Stub axle for the front wheel of a 230 kg loaded wheelchair; 1,000 a year.

Distances run outward from the inner face of the frame, where the axle goes in from inside:
- 0 to 22: frame plate and beam, bored 17.02 mm, with a 3 mm sheet between them
- 22 to 26: washer and shim
- 26 to 36 and 106 to 116: two 6003 bearings (17 mm bore), with a spacer between
- 116 to 120: shim and washer
- from 120: an M16 locknut, 19.6 mm high, which clamps the whole stack

The wheel's middle plane is at 120. It can bring 1,130 N upward there, and twice that in a bump. A plastic cover lies 6 mm inside the frame face, and the wheel's cap closes at 144. Expect road water and salt. The nut is tightened from outside, so the axle must be held from within.

The load acts 98 mm outside the last support, and the bearings fix the diameter at 17 mm. Bending is therefore 1,130 × 98 / 482 = 230 MPa, and 460 in a bump. Mild steel would yield. 42CrMo4, hardened and tempered, yields above 650 MPa.

It is turned from bar and zinc plated against salt. The 17 mm shank runs plain from the head to 117 mm, so no groove or step lies where the bending is high.

The thread relief, 13 mm in diameter and 4 mm long, comes after that, under the outer washer. It carries only the nut's pull. The M16 thread then runs to 142 mm, inside the cap and past the end of the nut.

The head is 30 mm across and 5 mm thick, which fits the 6 mm behind the frame. Two milled flats, 24 mm apart, take a spanner while the nut is tightened.

The model, in build123d:

```python
"""Front axle. z points outward from the chair's middle plane; the inner face of the frame, the brief's zero, is at z = 142."""

import math
from build123d import *

LEAD_IN = 0.5
SHEET = 3
TRAY_Y = 155
INSIDE_Y = TRAY_Y - SHEET
BLOCK_T = 10
BLOCK_Y = INSIDE_Y - BLOCK_T
AXLE_D = 17
BEARING_W = 10
BEARING_Y = (168, 248)
AXLE_END_Y = 284


def slope(angle):
    return math.tan(math.radians(angle))


def outline(corners):
    """A face through corners (x, y) or (x, y, radius)."""
    turn = sum(a[0] * b[1] - a[1] * b[0] for a, b in zip(corners, [*corners[1:], corners[0]]))
    face = Face(Wire.make_polygon([c[:2] for c in (corners if turn > 0 else corners[::-1])]))
    for x, y, r in (c for c in corners if len(c) > 2 and c[2]):
        face = face.fillet_2d(r, [face.vertices().sort_by_distance((x, y, 0))[0]])
    return face if face.normal_at().Z > 0 else Face(Wire([e.reversed() for e in face.outer_wire().order_edges()[::-1]]))


def spin(section):
    """Revolves corners (r, z) about z."""
    revolve(Plane.XZ * outline(section), Axis.Z)


def post(points, d, z0, z1, draft=0, mode=Mode.ADD):
    """Round posts along z, d across at z0, that narrow toward z1 by draft."""
    far, length = d / 2 - abs(z1 - z0) * slope(draft), abs(z1 - z0)
    planes = [Plane((*p, z0), x_dir=(1, 0, 0), z_dir=(0, 0, z1 - z0)) for p in points]
    add([Solid.make_cone(d / 2, far, length, p) if draft else Solid.make_cylinder(d / 2, length, p) for p in planes], mode=mode)


def bore(points, d, z0, z1, draft=0):
    post(points, d, z0, z1, draft, Mode.SUBTRACT)


def block(x, y, z, mode=Mode.ADD):
    """A box between the limits x, y and z."""
    add(Solid.make_box(x[1] - x[0], y[1] - y[0], z[1] - z[0], Plane((x[0], y[0], z[0]))), mode=mode)


AXLE_HEAD_Y, AXLE_FLATS, AXLE_THREAD_Y = BLOCK_Y - 5, 24, BEARING_Y[1] + BEARING_W + 1
RELIEF_D, RELIEF_L = 13, 4  # DIN 76 for M16: the nut has 3 mm in reserve


def axle_blank():
    r = AXLE_D / 2
    with BuildPart() as part:
        spin([(0, AXLE_HEAD_Y), (14.5, AXLE_HEAD_Y), (15, AXLE_HEAD_Y + LEAD_IN), (15, BLOCK_Y), (r, BLOCK_Y), (r, AXLE_THREAD_Y - LEAD_IN), (8, AXLE_THREAD_Y),
              (8, AXLE_END_Y - 1.5), (6.5, AXLE_END_Y), (0, AXLE_END_Y)])
    return part.part


with BuildPart() as part:
    add(axle_blank())
    bore([(0, 0)], AXLE_D, AXLE_THREAD_Y, AXLE_THREAD_Y + RELIEF_L)
    post([(0, 0)], RELIEF_D, AXLE_THREAD_Y, AXLE_THREAD_Y + RELIEF_L)
    block((-20, 20), (-AXLE_FLATS / 2, AXLE_FLATS / 2), (AXLE_HEAD_Y, AXLE_END_Y), Mode.INTERSECT)

result = part.part
```
